A servomotor drives a robot's main reducer through this piece, at up to 3,300 rpm and 80 N m; 3,000 are needed a year. Measured from the motor's flange, the motor shaft is Ø32 and 58 mm long, with a key 10 wide and 8 high from 10 to 46 mm and an M8 thread in its end; the reducer's input is an internal spline of module 1.5, 18 teeth and 25°, from 93 to 139 mm. Between them a 48x62x8 lip seal, sitting from 65 to 73 mm, runs on the piece and keeps the reducer's oil from the motor, and beyond 92 mm the way in narrows to Ø44.

The piece has to be a hub, a seal's running surface and a spline in one. I turn it from 16MnCr5, hob the teeth and case-harden it, so that teeth and seal land both resist wear; bore and land are then ground.

The hub is Ø48 up to 76 mm, with a 20° cone at its end that leads the lip on, and stops well short of the narrow way. Then it drops to Ø30, the tip diameter of the 18 teeth. These are 28 long, from 97 to 125 mm, all inside the socket. A Ø23 neck before them lets the hob run out. With the 9 mm hole through it, the neck sees about 34 MPa at 80 N m.

That hole takes a long M8 screw from the toothed end into the motor shaft, which holds the pinion on. It also opens a way for the reducer's oil round the lip seal, through bore and keyway to the motor, so the screw gets anaerobic sealant under its head. The keyway ends inside the bore, so it is slotted. In a plain bore it would stop at 52 mm against solid metal, 3.3 mm high, where the slotting tool can't run out. So the bore has a groove of Ø40 from 52 to 58 mm, which just clears the keyway's corners at Ø39.9 and leaves 4 mm of wall.

The model, in CadQuery:

```python
"""Drive pinion."""

import math
import cadquery as cq


class Teeth:
    def __init__(self, module, count, angle=20):
        self.module = module
        self.count = count
        self.angle = angle
        self.pitch_r = module * count / 2
        self.tip_d = module * (count + 2)


class Key:
    """A parallel key in a shaft of diameter d; sunk is the depth of its seat."""

    def __init__(self, d, width, height, sunk):
        self.d = d
        self.width = width
        self.floor = d / 2 - sunk
        self.roof = self.floor + height + 0.3


class Motor:
    """A servomotor. Its flange face is z = 0 and its shaft points up."""

    def __init__(self, shaft, key):
        self.shaft = shaft
        self.key = key


def polar(r, angle):
    return r * math.cos(math.radians(angle)), r * math.sin(math.radians(angle))


LEAD_IN = 0.5
SEAL_CONE = 1.5
TURNED_CONE_ANGLE = 20
BACKLASH = 0.06  # off each tooth
MAIN_MOTOR = Motor(58, Key(32, 10, 8, 5))
PINION_SPLINE = Teeth(1.5, 18, 25)
MOTOR_SEAT = 63
CARRIER_SEAL = (48, 62, 8)
PINION_START, PINION_END = 6, MOTOR_SEAT + 62
PINION_TEETH, PINION_KEYWAY_END = 28, MAIN_MOTOR.shaft - 6


def half_tooth(teeth, r, thinner):
    """Half the angle, in degrees, that an involute tooth spans at radius r."""
    alpha = math.radians(teeth.angle)
    at_r = math.acos(min(1.0, teeth.pitch_r * math.cos(alpha) / r))
    return math.degrees((math.pi * teeth.module / 2 - thinner) / (2 * teeth.pitch_r) + math.tan(alpha) - alpha - math.tan(at_r) + at_r)


def cut_teeth(blank, teeth, z0, z1):
    """Cuts involute gaps into a blank."""
    root, tip = teeth.pitch_r - 1.25 * teeth.module, teeth.tip_d / 2 + 0.05
    foot = max(root, teeth.pitch_r * math.cos(math.radians(teeth.angle)))

    def flank(r, side):
        return polar(r, side * (180 / teeth.count - half_tooth(teeth, r, BACKLASH)))

    gap = (
        cq.Workplane("XY", origin=(0, 0, z0))
        .moveTo(*flank(root, -1))
        .lineTo(*flank(foot, -1))
        .threePointArc(flank((foot + tip) / 2, -1), flank(tip, -1))
        .lineTo(tip + 1, 0)
        .lineTo(*flank(tip, 1))
        .threePointArc(flank((foot + tip) / 2, 1), flank(foot, 1))
        .lineTo(*flank(root, 1))
        .close()
        .extrude(z1 - z0)
    )
    for k in range(teeth.count):
        blank = blank.cut(gap.rotate((0, 0, 0), (0, 0, 1), (180 + 360 * k) / teeth.count))
    return blank


seal_r, spline_r = CARRIER_SEAL[0] / 2, 30 / 2
socket_r, bore_r = (MAIN_MOTOR.key.d + 0.02) / 2, 9 / 2
teeth_start = PINION_END - PINION_TEETH
cone_length = SEAL_CONE / math.tan(math.radians(TURNED_CONE_ANGLE))

# the keyway's slotting tool runs out into the groove in the bore
shaft = (
    cq.Workplane("XZ")
    .polyline([
        (seal_r - LEAD_IN, PINION_START),
        (seal_r, PINION_START + LEAD_IN),
        (seal_r, 76 - cone_length),
        (seal_r - SEAL_CONE, 76),
        (spline_r, 76),
        (spline_r, teeth_start - 15),
        (23 / 2, teeth_start - 15),
        (23 / 2, teeth_start),
        (spline_r, teeth_start),
        (spline_r, PINION_END - LEAD_IN),
        (spline_r - LEAD_IN, PINION_END),
        (bore_r + LEAD_IN, PINION_END),
        (bore_r, PINION_END - LEAD_IN),
        (bore_r, MAIN_MOTOR.shaft + LEAD_IN),
        (bore_r + LEAD_IN, MAIN_MOTOR.shaft),
        (40 / 2, MAIN_MOTOR.shaft),
        (40 / 2, PINION_KEYWAY_END),
        (socket_r, PINION_KEYWAY_END),
        (socket_r, PINION_START + LEAD_IN),
        (socket_r + LEAD_IN, PINION_START),
    ])
    .close()
    .revolve(360, (0, 0), (0, 1))
)

keyway = cq.Workplane("XY", origin=(0, 0, PINION_START)).box(
    MAIN_MOTOR.key.roof, MAIN_MOTOR.key.width, PINION_KEYWAY_END - PINION_START, centered=(False, True, False)
)
shaft = shaft.cut(keyway)

result = cut_teeth(shaft, PINION_SPLINE, teeth_start, PINION_END)
```
